At the very end of a robot arm, a short hollow body joins the last joint to the tool plate and holds the operator's controls. Measure from its joint end, and angles from the joint's dowel, anticlockwise as seen from the joint. The joint's spigot enters by 8 mm, is 73.93 mm across, and has eight radial M3 threads at 4.3 mm, every 45° from 22.5°, and a 3 mm radial dowel at 4 mm, at 0°; a stretched seal band lies over the screws on an 81 mm seat. The tool plate is 84 mm across and stands on four spacers at 34 mm, with M3 threads on a 61 mm circle at 0°, 90°, 180° and 270° and two 3 mm dowels at 112° and 292°. A 51 mm circuit board on that plate must pass inside. Two M10 × 0.75 buttons with 12.4 mm heads sit at 19 mm, at ±47°, and two M8 × 0.5 sockets with 10.2 mm heads at 17 mm, at 164° and 196°. It carries 4 kg and up to 36 N m, the peak of the joint's drive. We build 500 a year.

This is a thick sleeve with a ledge at its far end, turned from thick 6061 tube and anodised. At 500 a year a casting tool would save little, because nearly every surface is machined anyway.

The joint end is a 74 mm socket with countersunk holes for the eight screws and an open slot for the dowel. Behind it the bore is 69 mm, which leaves a wall of 7.5 mm. That thickness is there for the controls: their seats are spot-faced flat at 40 mm from the axis, and 5.5 mm of wall remains for the threads. The spot faces are 13 and 11 mm wide, so the heads sit flat and seal.

At the tool end a 5 mm ledge carries the four screws, put in from inside, and the two dowel holes. Its 53 mm opening lets the circuit board pass with 1 mm all round, so the plate can be fitted out on the bench first.

The model, in FreeCAD:

```python
"""Tool body. Its joint end lies at z = -60 and its tool end at z = -94, so the brief's distances run toward -z."""

import math
import FreeCAD as App
import Part
from FreeCAD import Vector

CLEAR = {2.5: 2.9, 3: 3.4, 4: 4.5, 5: 5.5, 6: 6.6, 8: 9}
DOWEL_PLAY = 0.02
LEAD_IN = 0.5
HEAD_SUNK = 0.2  # seam screws lie this far under the band


class SMALL:  # J4 to J6
    d, out = 84, 60
    band, band_thick, socket_r, shoulder_r = 8, 1.5, 37, 34.5
    seam_screw, seam_count, seam_row, seam_dowel = (3, 8), 8, 4.3, (3, 6)
    r = d / 2
    lip_r = r - band_thick


TOOL_BOTTOM, TOOL_LEDGE, TOOL_LEDGE_R = -94, 5, 26.5
TOOL_CIRCLE, TOOL_SCREW, TOOL_DOWEL = 30.5, (3, 12), (3, 10)
BUTTON_Z, BUTTON_ANGLES, BUTTON_THREAD = -79, (-47, 47), (10, 0.75)
SOCKET_Z, SOCKET_ANGLES, SOCKET_THREAD = -77, (164, 196), (8, 0.5)
SPOT_FACE_R = 40  # the buttons and sockets seat here
ORIGIN, Z_AXIS = Vector(0, 0, 0), Vector(0, 0, 1)


def polar(r, angle):
    return r * math.cos(math.radians(angle)), r * math.sin(math.radians(angle))


def circle_of(r, count, first=0):
    return [polar(r, first + 360 * k / count) for k in range(count)]


def broken(points):
    """An outline whose corners (u, v, c) are chamfered by c."""
    out = []
    for before, (u, v, *c), after in zip(points[-1:] + points[:-1], points, points[1:] + points[:1]):
        for q in (before, after) if c else ():
            share = c[0] / math.hypot(q[0] - u, q[1] - v)
            out.append((u + (q[0] - u) * share, v + (q[1] - v) * share))
        out += [] if c else [(u, v)]
    return out


def turned(points):
    """Revolves a section of (r, z) corners about z."""
    corners = [Vector(r, 0, z) for r, z in broken(points)]
    face = Part.Face(Part.makePolygon(corners + corners[:1]))
    return face.revolve(ORIGIN, Z_AXIS, 360)


def key_slot_depth(j):
    return (j.band + j.seam_dowel[0]) / 2 + 0.5


def socket_holes(j, end):
    m = j.seam_screw[0]
    clear, mouth, through = CLEAR[m] / 2, 1.12 * m + HEAD_SUNK + 0.05, j.socket_r - j.lip_r - 0.5
    hole = turned([(0, through), (clear, through), (clear, clear - mouth + 0.05), (mouth, 0.05), (0, 0.05)])
    hole.rotate(ORIGIN, Vector(0, 1, 0), 90)
    hole.translate(Vector(j.lip_r, 0, end - j.seam_row))
    holes = [hole.rotated(ORIGIN, Z_AXIS, 360 * (k + 0.5) / j.seam_count) for k in range(j.seam_count)]

    width, depth = j.seam_dowel[0] + DOWEL_PLAY, key_slot_depth(j)
    slot = Part.makeBox(j.lip_r - j.socket_r + 1, width, depth,
                        Vector(j.socket_r - 0.5, -width / 2, end - depth))
    return holes + [slot]


def socket_section(j, end, way=1):
    """A socket's corners from the root of its lip round to the edge of its shoulder."""
    root = end - way * j.band
    return [(j.lip_r, root), (j.lip_r, end), (j.socket_r, end, LEAD_IN), (j.socket_r, root), (j.shoulder_r, root)]


TOOL_HOLES = circle_of(TOOL_CIRCLE, 4)
TOOL_DOWELS = circle_of(TOOL_CIRCLE, 2, 112)
TOOL_SECTION = [(TOOL_LEDGE_R, TOOL_BOTTOM), (SMALL.r, TOOL_BOTTOM, 0.3), (SMALL.r, -SMALL.out - SMALL.band), *socket_section(SMALL, -SMALL.out),
                (SMALL.shoulder_r, TOOL_BOTTOM + TOOL_LEDGE), (TOOL_LEDGE_R, TOOL_BOTTOM + TOOL_LEDGE)]

part = turned(TOOL_SECTION)

cuts = []
for places, d in ((TOOL_HOLES, CLEAR[TOOL_SCREW[0]]), (TOOL_DOWELS, TOOL_DOWEL[0] + DOWEL_PLAY)):
    for x, y in places:
        cuts.append(Part.makeCylinder(d / 2, TOOL_LEDGE, Vector(x, y, TOOL_BOTTOM)))

for z, angles, (d, _) in ((BUTTON_Z, BUTTON_ANGLES, BUTTON_THREAD), (SOCKET_Z, SOCKET_ANGLES, SOCKET_THREAD)):
    depth = SPOT_FACE_R - SMALL.shoulder_r + 1
    bore = Part.makeCylinder(d / 2, depth, Vector(SPOT_FACE_R - depth, 0, z), Vector(1, 0, 0))
    spot = Part.makeCylinder(d / 2 + 1.5, 3, Vector(SPOT_FACE_R, 0, z), Vector(1, 0, 0))
    for a in angles:
        cuts += [bore.rotated(ORIGIN, Z_AXIS, a), spot.rotated(ORIGIN, Z_AXIS, a)]

cuts += socket_holes(SMALL, -SMALL.out)

result = part.cut(cuts).removeSplitter()
Part.show(result)
```
